Please design the toothed strip that catches the carriage of our welding manipulator if its lifting chain parts. Three equal strips stand end to end up the middle of the column's flat front face, which is our datum.

A pawl 32 mm thick rides on the carriage. Its nose normally runs 44 mm in front of the face, and a spring swings it inwards to about 30 mm. It travels 4,000 mm, and the strips together must cover that with at least 50 mm to spare at each end. Once the pawl is in, the carriage may sink no more than 20 mm before it lands.

The hanging load is 16.3 kN, and it arrives as a blow. The column is structural steel S355, painted, in a dusty welding shop. We need 120 strips a year.

The strip has to take a blow on small teeth and still be joined to a plain steel column. Wear plate of 450 HB suits that: it comes hard, the laser cuts the teeth straight from 19 mm plate, and it can be welded with preheat.

The teeth are 15 mm apart, inside the 20 mm allowed. Each has a flat shoulder facing up and a long slope below, so that a sinking pawl slides inwards until it lands. The tips stand 40 mm off the column, 4 mm clear of the passing nose, and the roots 30 mm. A shoulder is 10 x 19 mm, so the hanging load presses on it with 16,300 / 190 = 86 MPa at rest. The root of a tooth is 15 mm deep and bends with 6 x 16,300 x 5 / (19 x 15²) = 114 MPa. The plate yields at about 1,200 MPa, so a tooth stands some ten times the hanging load, or 163 kN.

That is no sure reserve for the blow. The load may fall 15 mm, and the force stays below ten times the load only if pawl, carriage and column together spring by 2 x 15 / (10 - 2) = 3.75 mm as they stop it. Nothing shows that they give so much, so a tooth may yield. Before the first manipulator is used, the catch must be proved by dropping the full load 15 mm on to a strip. After any catch, the strip that was struck and the pawl must be replaced.

Each strip has 92 whole teeth and is 1,380 mm long, so the pitch runs on across the joints. Three make 4,140 mm, 140 mm more than the travel.

CAD program (FreeCAD, mm):

```python
"""Ratchet strip. The column's front face is x = 0, and y runs up the column."""

import FreeCAD as App
import Part
from FreeCAD import Vector

T19 = 19.05
RATCHET_PITCH = 15
RATCHET_TEETH = 92
RATCHET_ROOT = 30
RATCHET_TIP = 40
RATCHET_LAND = 2

teeth = []
for k in range(RATCHET_TEETH):
    teeth += [
        Vector(RATCHET_ROOT, k * RATCHET_PITCH, 0),
        Vector(RATCHET_TIP, (k + 1) * RATCHET_PITCH - RATCHET_LAND, 0),
        Vector(RATCHET_TIP, (k + 1) * RATCHET_PITCH, 0),
    ]
outline = [Vector(0, 0, 0), *teeth, Vector(0, RATCHET_TEETH * RATCHET_PITCH, 0), Vector(0, 0, 0)]
strip = Part.Face(Part.makePolygon(outline)).extrude(Vector(0, 0, T19))

result = strip
Part.show(result)
```
